Wanted: the sliding middle stage of a three-stage joystick pole. Heights are from its own lower end.

- It slides in a lock with a 22.15 mm guide bore, on top of the fixed outer tube.
- A 3 × 3 × 25 mm steel key, held in the outer tube with its middle 15.5 mm below that tube's top, must stop it from turning. The key reaches to 9.9 mm from the axis.
- Travel is 235 mm. Fully raised, the key must stop it with 70 mm still inside the outer tube.
- A second lock fits over the upper end, its shoulder at 420 mm. It brings a key of the same size, in line with the first, middle at 404.5 mm, and two opposite 2 mm pins at 411.5 mm, square to the key.
- An 18 mm tube slides inside, with an 18.1 mm guide at its foot.
- A brass guide is bonded into the lower end by an 18.2 mm spigot, 25 mm deep. Another 15 mm of it stands out below and runs in the outer tube.
- Loads at full height: 83 N m of bending at the lower lock, 50 N m of twist.

Five a year, for indoor use.

This tube is both slide and guide, so it needs a smooth outside with a keyway and a clear bore. A drawn 22 × 1.8 mm tube gives an 18.4 mm bore for the next stage and enough wall for a groove.

The keyway is 3.05 mm wide and 1.1 mm deep, which leaves 0.7 mm of wall. It runs from 42 to 303 mm and is closed at both ends; the lower end meets the key and stops the tube with 70 mm inside. The twist puts 50 N m ÷ 10.45 mm = 4.8 kN on the key's flank, about 220 MPa over 1.0 × 22 mm, as the tube's round takes 0.1 mm off the flank. Bending adds about 170 MPa at the lower lock. Both point to 7075-T6.

Near the top, a 25 mm window through one wall holds the second key, and two 2.1 mm holes take the lock's pins. The tube is sawn, milled, drilled and then anodised black.

CAD program (CadQuery, mm):

```python
"""Middle tube."""

import cadquery as cq

UNDER = 128  # the outer tube's lower end over the floor
LOWER_TUBE = (25, 1.2, 320)
MIDDLE_TUBE = (22, 1.8, 420)
LOWER_TOP = UNDER + LOWER_TUBE[2]
MIDDLE_TOP = 693
LOWER_RISE = 105
POLE_KEY_W = 3
POLE_KEY_L = 25
POLE_KEY_DROP = 15.5
POLE_KEYWAY_W = 3.05
POLE_KEYWAY_DEEP = 1.1
SLEEVE_SCREW_DROP = 8.5
SLEEVE_SCREW_TURN = 90
DOG_HOLE = 2.1
DOG_HOLES = [(SLEEVE_SCREW_DROP, SLEEVE_SCREW_TURN)]
GUIDE_L = 15


def make_tube(d, wall, length):
    return cq.Workplane("XY").circle(d / 2).circle(d / 2 - wall).extrude(length)


MIDDLE_FOOT = MIDDLE_TOP - MIDDLE_TUBE[2]
LOWER_TRAVEL = [UNDER + GUIDE_L - MIDDLE_FOOT, LOWER_RISE]


def window(tube):
    """Lower end, upper end, width and floor of a slot along a tube."""
    d, wall, length = tube
    return length - POLE_KEY_DROP - POLE_KEY_L / 2, length - POLE_KEY_DROP + POLE_KEY_L / 2, POLE_KEY_W, d / 2 - wall - 0.5


def slideway(tube, outer_end, travel):
    key = outer_end - POLE_KEY_DROP
    return key - POLE_KEY_L / 2 - travel[1], key + POLE_KEY_L / 2 - travel[0] + 1, POLE_KEYWAY_W, tube[0] / 2 - POLE_KEYWAY_DEEP


MIDDLE_SLOTS = [slideway(MIDDLE_TUBE, LOWER_TOP - MIDDLE_FOOT, LOWER_TRAVEL), window(MIDDLE_TUBE)]

tube = MIDDLE_TUBE
slots = MIDDLE_SLOTS
hole = DOG_HOLE
holes = DOG_HOLES

slotted = make_tube(*tube)
for drop, turn in holes:
    drill = (
        cq.Workplane("YZ", origin=(0, 0, tube[2] - drop))
        .circle(hole / 2)
        .extrude(tube[0], both=True)
        .rotate((0, 0, 0), (0, 0, 1), turn)
    )
    slotted = slotted.cut(drill)
for low, high, width, floor in slots:
    slot = (
        cq.Workplane("YZ", origin=(floor, 0, (low + high) / 2))
        .slot2D(high - low, width, 90)
        .extrude(tube[0])
    )
    slotted = slotted.cut(slot)

result = slotted
```
